- Users of a robot arm tie their own cable or hose to posts on its outside. This is the post.
- Four per robot: 4,000 a year.
- Seat: a flat spot, Ø8 at the smallest, with an M4 thread at least 7.5 deep in aluminium.
- The cable tie must not slip off the end.
- Pull: up to 50 N from any side, 30 mm above the seat.
- Height: no more than 45 mm, with nothing sharp or standing proud at the top, since cables sweep over it.
- Indoors, handled often.

The post is a plain round piece needed 4,000 times a year, so it is turned from free-cutting bar and blackened.

It is a sleeve held by one long M4 × 40 screw. The screw takes the tension, and the post needs no thread of its own. From the head's seat at 34 the screw reaches 6 into the aluminium, or 1.5 diameters.

The shank is Ø7 and fits the smallest seat. With a 4.5 bore its wall is 1.25. A pull of 50 N at 30 high tips it about its foot's edge, 3.5 from the axis: 50 × 30/3.5 = 430 N of clamping holds it down, a modest load for an M4 screw.

The head widens to Ø11 through a cone, which keeps a tie on. A counterbore, 7.5 by 4 deep, sinks the screw head flush at a total height of 38.

CAD program (CadQuery, mm):

```python
"""Cable post."""

import cadquery as cq

LEAD_IN = 0.5
CLEARANCE = {3: 3.4, 4: 4.5, 5: 5.5, 8: 9}
POST_D, POST_HEAD, POST_LENGTH, POST_RIM = 7, 11, 34, 4
POST_SECTION = [(CLEARANCE[4] / 2, 0), (POST_D / 2, 0), (POST_D / 2, POST_LENGTH - 4), (POST_HEAD / 2, POST_LENGTH - 2), (POST_HEAD / 2, POST_LENGTH + POST_RIM - LEAD_IN),
                (POST_HEAD / 2 - LEAD_IN, POST_LENGTH + POST_RIM), (3.75, POST_LENGTH + POST_RIM), (3.75, POST_LENGTH), (CLEARANCE[4] / 2, POST_LENGTH)]

result = (
    cq.Workplane("XZ")
    .polyline(POST_SECTION)
    .close()
    .revolve(360, (0, 0, 0), (0, 1, 0))
)
```
